Twin wheels turn side by side in a steel fork, on a fixed pin that is to be designed.

Requirements:
- Load 63 kN, half on each wheel. Wheel centres are 70 mm either side of the fork's middle.
- Fork legs: 30 mm thick, 290 mm apart inside, bores 90.3 mm.
- Between the legs sit four ball bearings of 90 mm bore, with spacers and rings that fill the gap.
- The pin goes in from the outboard side and pushes out a short mandrel that holds the wheels in line.
- A loose cap, 130 mm wide and 20 mm thick with a 22 mm hole, closes the inboard side. Legs, rings and bearings must be clamped together with about 60 kN.
- Shop floor use with shocks at joints; a fitter must be able to draw the pin again.
- 120 a year.

The bearings fix the diameter. The shank is turned to 89.95 mm, so it slides through four inner rings by hand. Bending is mild: 31.5 kN x 90 mm over a 90 mm bar is about 40 MPa, so 42CrMo4 leaves ample reserve for shocks.

A head of 115 x 20 mm bears on the outboard leg. An M20 thread, 45 mm deep, in the other end takes the cap's screw; at 250 N m it pulls with roughly 60 kN.

The shank is 348 mm long, while the fork measures 350 over its legs. Those 2 mm matter: the cap bears on the leg and clamps the stack, where a longer pin would stop it first.

The nose tapers by 2 mm in radius over 8 mm, to find its way through the rings as it drives the mandrel out. The pin is turned from bar and blackened against rust, which adds almost nothing to the fit.

The model, in CadQuery:

```python
"""Castor pin."""

import cadquery as cq

WHEEL_W = 260
SLIP = 0.05
CAP_T = 20
END_TAP = 45
DRAW = 2
IDLE_W, IDLE_GAP = WHEEL_W // 2, 10
PIN_D = 90
PIN_HEAD_D = 115
PIN_LEAD = (2, 8)
FORK_GAP = 2 * IDLE_W + 3 * IDLE_GAP  # as drawn shut by the cap bolt; it is welded 0.5 wider
FORK_T = 30

PIN_L, PIN_R = FORK_GAP + 2 * FORK_T - DRAW, (PIN_D - SLIP) / 2
PIN_PROFILE = [
    (0, -CAP_T),
    (PIN_HEAD_D / 2 - 1, -CAP_T),
    (PIN_HEAD_D / 2, -CAP_T + 1),
    (PIN_HEAD_D / 2, -1),
    (PIN_HEAD_D / 2 - 1, 0),
    (PIN_R, 0),
    (PIN_R, PIN_L - PIN_LEAD[1]),
    (PIN_R - PIN_LEAD[0], PIN_L),
    (0, PIN_L),
]

pin = (
    cq.Workplane("XZ")
    .polyline(PIN_PROFILE)
    .close()
    .revolve(360, (0, 0, 0), (0, 1, 0))
    .faces(">Z")
    .workplane(origin=(0, 0, PIN_L))
    .hole(20, END_TAP)
)

result = pin
```
